This part closes the barrel of a hand-pulled locking pin, stops the pin's travel at 11 mm and lets the user park it in the pulled position with a quarter turn. The barrel is 31.75 mm across and tapped M20 x 2.5, 28 mm deep. Distances are from its outer end. The pin's 8 mm stem runs out through the cap. At rest an 11.4 mm shoulder on the stem lies 35 mm inside, and a cross pin 3 mm in diameter and 16 mm long sits 5 mm outside. The knob's underside is 15 mm outside. A return spring, 12.6 mm inside and 15 mm outside, presses on the cap's inner end with up to 28 N; a hard tug adds 200 N. Hands and disinfectant touch it every day. The yearly need is 150.

Stopping a shoulder that starts 35 mm inside after 11 mm of travel puts the cap's inner face 24 mm deep, so the shank is 24 mm long. That face also seats the spring. The bore is 8.2 mm for the 8 mm stem.

The head is 14 mm high, which leaves 1 mm under the knob. A slot 3.175 mm wide and 11 mm deep crosses it. At rest the cross pin lies in the slot, 0.5 mm above its floor. Pulled 11 mm, it clears the top by 0.5 mm, and after a quarter turn it rests on the head.

I turn the cap from 303 stainless, which machines easily and needs no paint on its sliding faces. Two milled flats take a 24 mm spanner, and a relief under the head lets the thread seat fully.

The part in FreeCAD (millimetres):

```python
"""Barrel cap."""

import FreeCAD as App
import Part
from FreeCAD import Vector

PIN_PULL = 11
CAP_THREAD = 24
CAP_HEAD = 14
CAP_FLATS = 24
REST_SLOT = 3.175


def turned(*profile):
    """Revolves (radius, z) corners about z."""
    points = [Vector(r, 0, z) for r, z in profile]
    face = Part.Face(Part.makePolygon(points + points[:1]))
    return face.revolve(Vector(0, 0, 0), Vector(0, 0, 1), 360)


def barrel_cap_blank():
    return turned(
        (4.1, -CAP_THREAD),
        (8.4, -CAP_THREAD),
        (10, 1.6 - CAP_THREAD),
        (10, -4),
        (8.3, -4),
        (8.3, 0),
        (14, 0),
        (14, CAP_HEAD - 0.5),
        (13.5, CAP_HEAD),
        (4.1, CAP_HEAD),
    )


# for a 24 mm spanner
flats = [
    Part.makeBox(
        CAP_FLATS,
        CAP_FLATS,
        CAP_HEAD,
        Vector(-CAP_FLATS / 2, side * CAP_FLATS - CAP_FLATS / 2, 0),
    )
    for side in (1, -1)
]
slot = Part.makeBox(
    REST_SLOT,
    CAP_FLATS,
    PIN_PULL,
    Vector(-REST_SLOT / 2, -CAP_FLATS / 2, CAP_HEAD - PIN_PULL),
)
cap = barrel_cap_blank().cut(flats).cut(slot).removeSplitter()

result = cap
Part.show(result)
```
